This is the body of the lower front suspension arm on a 350 kg delivery vehicle. It joins the pivot on the frame to the ball joint under the wheel carrier, and carries the spring.

Distances are from the pivot's axis, outward along the arm.

- Pivot: steel tube 22 mm across and 123 long, centred on the arm, joined along its side.
- Ball joint: press-in case 25 mm across, centre at 203.7.
- Damper: held between two upright steel cheeks, 4 mm thick and 20.3 apart, whose feet run from 63 to 153 on top of the arm.
- Wheel at the top of its travel: 1,080 N up at the ball, about 1,950 N down at 108.
- Full stop: 2,200 N fore and aft at the ball.
- Spray, grit and stones.
- 600 a year.

Two loads shape this arm. Braking pulls the ball fore and aft with 2,200 N, so the plate is 112 mm wide at the pivot and tapers toward the ball. Beside the window that gives about 32 MPa. The spring bends the plate the weak way, and that sets the thickness.

The worst place is where the damper's cheeks end, at 153. There the moment is 1,080 × 50.7 = 55 N m on a plate 68 wide and 6 thick: 134 MPa. In S355 this leaves room for a harder knock. At 5 mm it would be 193 MPa.

I laser-cut it flat, since it needs no bends, and weld tube and cheeks on. A window of 22 × 48 saves weight near the pivot and ends at 50, so the cheeks stand on solid plate. Round the ball joint at least 9 mm of steel remains. Its 25 mm seat is reamed after welding, because the heat would pull a finished hole out of round.

The model, in CadQuery:

```python
"""Lower wishbone."""

import math
import cadquery as cq

LOWER_PIVOT = (110, 150)
LOWER_BALL = (312, 124)
WISHBONE_T = 6
WISHBONE_W = 112
WISHBONE_TUBE = 22
WISHBONE_BOSS = 22
BALL_CASE = 25


def both(half):
    """An outline that is the same on both sides of the x axis."""
    return [*half, *[(x, -y) for x, y in half[::-1]]]


LOWER_L = math.dist(LOWER_PIVOT, LOWER_BALL)
length = LOWER_L
shoulder = 60
window = [(28, 24), (50, 24)]

root = WISHBONE_TUBE / 2
plate = (
    cq.Workplane("XY", origin=(0, 0, -WISHBONE_T / 2))
    .polyline(both([(root, WISHBONE_W / 2), (shoulder, WISHBONE_W / 2), (length + WISHBONE_BOSS, WISHBONE_BOSS - 5)]))
    .close()
    .extrude(WISHBONE_T)
    .edges("|Z").filter(lambda e: abs(e.Center().x - shoulder) < 0.01).fillet(40)
    .edges("|Z and >X").fillet(16)
)
opening = (
    cq.Workplane("XY", origin=(0, 0, -WISHBONE_T))
    .polyline(both(window))
    .close()
    .extrude(2 * WISHBONE_T)
    .edges("|Z").fillet(8)
)
ball_hole = (
    cq.Workplane("XY", origin=(0, 0, -WISHBONE_T))
    .moveTo(length, 0)
    .circle(BALL_CASE / 2)
    .extrude(2 * WISHBONE_T)
)

result = plate.cut(opening).cut(ball_hole)
```
